- Two of these pieces clamp the root of each drone arm between the frame's plates.
- Measure x outwards from the drone's centre along the tube's axis, y across it and z up.
- Tube: carbon, 40 mm outside, 37 mm inside, its end at x = 76. It must stop there every time it is pushed in.
- Plate faces: z = ±23; the plate above is 2.28 mm thick, the one below 3.04 mm.
- Plate holes for M4 screws: x = 80 and 119, y = ±25; a fifth at x = 116, y = 0 also goes through the tube.
- Plate holes for location: 5.25 mm at x = 82 and 100, y = 0.
- Neighbouring arms stand at 60°; stay within x 70–130, y ±35.
- Load: 121 N upwards at x = 814.
- Wet, with farm chemicals. 24,000 a year.

At 24,000 a year a die-cast half pays, and one shape serves above and below the tube. A peg on one side and a socket on the other register the two halves when one is turned over.

The moment at the clamp's middle is 121 N × 0.7145 m = 86 N·m. The seat grips 49 mm of tube. It is set 0.04 mm closer than the tube in each half, and the halves stand 0.6 mm apart, so the screws squeeze the tube before the castings meet. A 2 mm lip at the inner end stops the tube.

Pockets leave a barrel 2.5 mm thick, end walls that thin with their draft from 3.5 mm to 2.4 mm at the plate, and round bosses for the screws, which keeps the casting light and its walls even. Two pegs, 2 mm high, set the piece in its plate. Seat and screw holes come from the die; only the fifth screw's hole is drilled. A380 is painted against chemicals.

The part in FreeCAD (millimetres):

```python
"""Root saddle. Half of an arm's root clamp, die-cast, on the tube's axis; x is the distance from the drone's centre."""

import math

import FreeCAD as App
import Part
from FreeCAD import Vector

HINGE_R = 430
DRAFT = 1
TUBE_D, TUBE_BORE = 40, 37
INNER_TUBE = (76, HINGE_R - 12)            # from the centre
RIVET_HOLE = 4.1
SADDLE_H = 23
SADDLE_FROM, SADDLE_TO, SADDLE_W, SADDLE_GAP = 74, 125, 60, 0.3
SADDLE_BOLTS = [(r, t) for r in (80, 119) for t in (-25, 25)]
SADDLE_MIDDLE, SADDLE_NIP = (SADDLE_FROM + SADDLE_TO) / 2, 0.04   # each half stands this much closer than the tube
RETAINER_R = 116                           # a fifth screw goes through clamp and tube
SADDLE_PINS = (82, 100)
SADDLE_PIN = (5, 2)
SADDLE_KEY = (5, 3)                        # a peg of each half enters the other
X = Vector(1, 0, 0)
Z = Vector(0, 0, 1)


def bore(start, direction, d, length):
    return Part.makeCylinder(d / 2, length, Vector(*start), direction)


def cone(start, r1, r2, length, direction=Z):
    return Part.makeCone(r1, r2, length, Vector(*start), direction)


def rounded(w, h, r, centre):
    x, y = w / 2 - r, h / 2 - r
    corners = [(x, y), (-x, y), (-x, -y), (x, -y)]
    arcs = [Part.makeCircle(r, centre + Vector(cx, cy, 0), Z, 90 * i, 90 * i + 90)
            for i, (cx, cy) in enumerate(corners)]
    edges = []
    for arc, following in zip(arcs, arcs[1:] + arcs[:1]):
        start = arc.valueAt(arc.LastParameter)
        end = following.valueAt(following.FirstParameter)
        edges += [arc, Part.LineSegment(start, end).toShape()]
    return Part.Wire(edges)


def drafted(w, h, r, centre, height, taper):
    """A rounded block that narrows upwards by taper degrees on each side."""
    inset = height * math.tan(math.radians(taper))
    bottom = rounded(w, h, r, centre)
    top = rounded(w - 2 * inset, h - 2 * inset, r - inset, centre + Vector(0, 0, height))
    return Part.makeLoft([bottom, top], True, True)


drilled = True

gap, length, side = SADDLE_GAP, SADDLE_TO - SADDLE_FROM, SADDLE_BOLTS[1][1]
middle, (key, key_h) = Vector(SADDLE_MIDDLE, 0, gap), SADDLE_KEY

kept = [bore((SADDLE_FROM, 0, 0), X, TUBE_D + 5, length)]
kept += [cone((r, t, gap), 4.9, 4.1, SADDLE_H) for r, t in SADDLE_BOLTS]
kept.append(cone((SADDLE_MIDDLE, -side, gap), 4.7, 4.3, key_h + 2.5))
pockets = [drafted(length - 7, 30, 1.5, middle + Vector(0, s * 22, 2.5), SADDLE_H, -2 * DRAFT).cut(kept)
           for s in (1, -1)]

saddle = drafted(length, SADDLE_W, 3, middle, SADDLE_H - gap, DRAFT)
for pocket in pockets:
    saddle = saddle.cut(pocket)
saddle = saddle.cut(bore((INNER_TUBE[0], 0, -SADDLE_NIP), X, TUBE_D, length))
saddle = saddle.cut(bore((SADDLE_FROM - 1, 0, 0), X, TUBE_BORE - 1, length))   # leaves the depth stop
saddle = saddle.cut([cone((r, t, 0), 2.9, 2.2, SADDLE_H) for r, t in SADDLE_BOLTS])

pegs = [cone((r, 0, SADDLE_H), SADDLE_PIN[0] / 2, SADDLE_PIN[0] / 2 - 0.2, SADDLE_PIN[1]) for r in SADDLE_PINS]
pegs.append(cone((SADDLE_MIDDLE, side, gap), key / 2, key / 2 - 0.2, key_h, Vector(0, 0, -1)))
saddle = saddle.fuse(pegs)
saddle = saddle.cut(cone((SADDLE_MIDDLE, -side, gap), key / 2 + 0.05, key / 2 - 0.15, key_h))
if drilled:
    saddle = saddle.cut(bore((RETAINER_R, 0, 0), Z, RIVET_HOLE + 0.1, SADDLE_H))

result = saddle.removeSplitter()
Part.show(result)
```
